When the lower of two carriages reaches the top of its travel, it runs against a striker on the upper one. Something soft has to take the last of the blow.

Measure from the end of the round holder that carries it, 31 mm in diameter. The striker's flat face stops 44 mm away. On one side this flat ends 10 mm from the holder's axis, in a rounded edge; on the other sides it reaches past the holder's rim. The holder has a seat 20.2 mm in diameter and 6 deep, with an M6 thread at its bottom; the screw has a 10 mm head and a 12 mm washer.

Normally only about 0.2 J is left, because the air cylinder brakes first. If someone leaves its cushion open, the blow reaches 1300 N. The screw must never touch the striker. Oil mist and wood dust are about. Needed: 300 a year.

Polyurethane of 90 Shore A stands oil and wear, and it can be turned from cast rod. At 300 a year that avoids a mould.

It is 30 mm in diameter, just inside the holder's 31, and stands 44 mm out to meet the striker at the end of the travel. With its edge chamfered and its bore taken off, the end face has about 480 mm². Some 54 mm² of that lies beyond the striker's flat, which leaves about 430 mm² to bear. So 1300 N presses it with 3.0 MPa, which this material springs back from.

A spigot of 20 × 6 in the holder's seat takes any side force, so the screw only has to hold the buffer in. The screw sits deep in a 13 mm bore, on a web whose top is 8 mm above the holder's end. With its washer, the head ends at 15.6. The buffer would have to shorten by 28 mm before steel met the striker.

CAD program (CadQuery, mm):

```python
"""Buffer."""

import cadquery as cq

THREAD = {3: (0.5, 2.5, 3.4), 5: (0.8, 4.2, 5.5), 6: (1, 5, 6.6), 8: (1.25, 6.8, 9), 10: (1.5, 8.5, 11)}
LOWER_U, UPPER_U = 88, 352
LOWER_TRAVEL, UPPER_TRAVEL = 295, 245
BUFFER_D = 30
HOLDER_END = 101
BUFFER_SPIGOT = 20
BUFFER_SPIGOT_LENGTH = 6
BUFFER_BORE = 13
BUFFER_WEB = 14
STRIKER_END = -69
BUFFER_LENGTH = UPPER_U + UPPER_TRAVEL + STRIKER_END - LOWER_U - LOWER_TRAVEL - HOLDER_END  # it ends the lower carriage's rise


def clearance(d):
    return THREAD[d][2]


BUFFER_PROFILE = [(clearance(6), -BUFFER_SPIGOT_LENGTH), (BUFFER_SPIGOT, -BUFFER_SPIGOT_LENGTH), (BUFFER_SPIGOT, 0), (BUFFER_D, 0), (BUFFER_D, BUFFER_LENGTH - 1),
                  (BUFFER_D - 2, BUFFER_LENGTH), (BUFFER_BORE, BUFFER_LENGTH), (BUFFER_BORE, BUFFER_WEB - BUFFER_SPIGOT_LENGTH), (clearance(6), BUFFER_WEB - BUFFER_SPIGOT_LENGTH)]

result = (
    cq.Workplane("XZ")
    .polyline([(d / 2, z) for d, z in BUFFER_PROFILE])
    .close()
    .revolve(360, (0, 0, 0), (0, 1, 0))
)
```
